I need an intermediate gear for the wheel drive of a pipe crawler. It passes torque along a row of gears from one axle to the next, in a greased, closed pocket.

It turns on a fixed, hardened 8 mm pin. The next pin in the row is 46.25 away and carries a gear of the same tooth count. The axle beside the row is 39.375 away, with a gear of 26 teeth, module 1.25, 20 degrees, whose teeth stand 2.5 to 9.5 above the pocket's floor. The cover closes the pocket at 12. A bearing 28 across sits on that axle just outside the gears, and this gear must go on and come off past it.

The tooth load peaks at 1,100 N, in both directions, at 48 rpm. Each crawler holds twelve, so 1,800 a year.

The pin spacing gives the tooth count: 46.25 / 1.25 = 37. The tips then reach 24.4 from the centre, and the gear passes the neighbouring bearing with 1 mm to spare.

The load calls for hardened teeth. With a face width of 7, the peak gives about 1,100 / (7 x 1.25 x 0.38) = 330 MPa at the root. I take 16MnCr5, turned, hobbed, case-hardened and ground.

Both neighbours push an idler the same way, so its pin sees up to 2.2 kN. A plain bore would wear. I press in a drawn-cup needle bearing, 8 x 12 x 10, which runs straight on the hard pin. Such a cup takes its shape from its seat, so the bore is ground to 11.985.

The hub is 18 across, which leaves 3 mm round the bearing. It is 11.4 long and keeps the gear in place between floor and cover, with 0.3 to spare at each end. Eight 8.5 mm holes in the web save weight and leave a 3 mm rim under the teeth.

The model, in CadQuery:

```python
"""Idler. z runs along its pin, toward the cover; the pocket's floor lies on z = 44 and the cover on z = 56."""

import math
import cadquery as cq

HULL_Y = 56
MODULE = 1.25
IDLER_TEETH = 37
BACKLASH = 0.08
GEAR_FLOOR, GEAR_FROM, GEAR_TO = 44, 46.5, 53.5
NEEDLE_D = 12
NEEDLE_FIT = 0.015  # a drawn cup takes its size and its hold from an N7 bore
IDLER_HOLE_D = 8.5
IDLER_HOLE_PCD = 28.5
IDLER_BOSS_D = 18


def polar(radius, angle):
    return radius * math.cos(math.radians(angle)), radius * math.sin(math.radians(angle))


def flank_points(module, count, backlash):
    """Radius and half angle of an involute tooth of 20 degrees, from its root to its tip."""
    pitch = module * count / 2
    base, root, tip = pitch * math.cos(math.radians(20)), pitch - 1.25 * module, pitch + module

    def involute(r):
        angle = math.acos(min(base / r, 1))
        return math.tan(angle) - angle

    def half(r):
        return math.degrees((math.pi * module / 2 - backlash) / (2 * pitch) + involute(pitch) - involute(r))

    return [(r, half(r)) for r in (root, base, (base + tip) / 2, tip)]


def teeth(plane, module, count, backlash=BACKLASH):
    """The outline of a spur gear, with a tooth on +x."""
    points = flank_points(module, count, backlash)
    (root, half), tip = points[0], points[-1][0]
    outline = plane.moveTo(*polar(root, -half))
    for k in range(count):
        turn = 360 * k / count
        rise, fall = ([polar(r, turn + way * a) for r, a in points] for way in (-1, 1))
        outline = (
            outline.lineTo(*rise[1])
            .threePointArc(rise[2], rise[3])
            .threePointArc(polar(tip, turn), fall[3])
            .threePointArc(fall[2], fall[1])
            .lineTo(*fall[0])
            .threePointArc(polar(root, turn + 180 / count), polar(root, turn + 360 / count - half))
        )
    return outline.close()


IDLER_HUB = (IDLER_BOSS_D, GEAR_FLOOR + 0.3, HULL_Y - 0.3)

hub_d, hub_from, hub_to = IDLER_HUB
hub = cq.Workplane("XY", origin=(0, 0, hub_from)).circle(hub_d / 2).extrude(hub_to - hub_from)

idler = (
    teeth(cq.Workplane("XY", origin=(0, 0, GEAR_FROM)), MODULE, IDLER_TEETH, BACKLASH * MODULE)
    .extrude(GEAR_TO - GEAR_FROM)
    .union(hub)
)

# the rings where the hub meets the gear's faces
idler = idler.edges(cq.selectors.BoxSelector((-1, -1, GEAR_FROM - 1), (1, 1, GEAR_TO + 1))).fillet(0.5)

# the needle cup's bore
idler = (
    idler.copyWorkplane(cq.Workplane("XY", origin=(0, 0, hub_to)))
    .pushPoints([(0, 0)])
    .hole(NEEDLE_D - NEEDLE_FIT)
    .faces("<Z or >Z")
    .edges(cq.selectors.RadiusNthSelector(0))
    .chamfer(0.3)
)

idler = (
    idler.copyWorkplane(cq.Workplane("XY", origin=(0, 0, GEAR_TO)))
    .polarArray(IDLER_HOLE_PCD / 2, 0, 360, 8)
    .hole(IDLER_HOLE_D, GEAR_TO - GEAR_FROM)
)

result = idler
```
